- Visible face of a pull-out sample drawer in the side of a laboratory instrument; it closes the drawer's opening.
- Datum: bench top (height) and the drawer's centre line.
- Opening: 214 mm wide, from 74 to 303 high. The face must lap it at both sides and the top.
- It lies in a recess 7 mm deep. Screw heads lie 115 mm from the centre line on one side and from 312 mm up; a trim strip starts 112 mm away on the other side. The housing ends 30 mm above the bench.
- Behind it stands the drawer's upright plate, 199 mm wide, up to height 240.
- A bow handle with M5 inserts sits in front, 79 mm off centre, at heights 101 and 196. Its screws come from inside.
- Pulled with 20 N, touched daily, wiped with disinfectant.
- 150 a year.

Hands touch this piece every day and it carries almost nothing, so finish and edges count for more than strength. A flat 3 mm aluminium sheet, cut by laser and powder coated white, is enough. Its edges are broken before coating, and the corners have 6 mm radii.

It is 220 mm wide and reaches from 37 to 306 mm above the bench. That laps the opening by 3 mm at both sides and the top, hides its edge, and stays clear of the screw heads and the trim strip. In the 7 mm recess it sits 4 mm behind the housing's outer face, where a passing trolley won't catch it.

There are only two holes, 5.5 mm, for the handle's screws. They clamp the sheet between the handle and the drawer's upright, so the 20 N pull goes straight through into the drawer and the sheet isn't bent. The same two screws hold face and handle, and no screw head shows.

The part in FreeCAD (millimetres):

```python
"""Drawer front."""

import FreeCAD as App
import Part
from FreeCAD import Vector

RIGHT = Vector(1, 0, 0)
CLEAR = {2: 2.4, 2.5: 2.9, 3: 3.4, 4: 4.5, 5: 5.5, 6: 6.6, 8: 9, 10: 11}  # ISO 273 medium clearance holes

DRAWER_Y = -164
DRAWER_W = 220
DRAWER_Z = 37
DRAWER_TOP = 306
DRAWER_T = 3
HANDLE_Y = -243
HANDLE_Z = (101, 196)

front = Part.makeBox(DRAWER_T, DRAWER_W, DRAWER_TOP - DRAWER_Z, Vector(-DRAWER_T, -DRAWER_W / 2, DRAWER_Z))
corners = [e for e in front.Edges if abs(e.BoundBox.XLength - DRAWER_T) < 0.01]
front = front.makeFillet(6, corners)

holes = [
    Part.makeCylinder(CLEAR[5] / 2, DRAWER_T + 2, Vector(-DRAWER_T - 1, HANDLE_Y - DRAWER_Y, z), RIGHT)
    for z in HANDLE_Z
]
front = front.cut(holes)

result = front
Part.show(result)
```
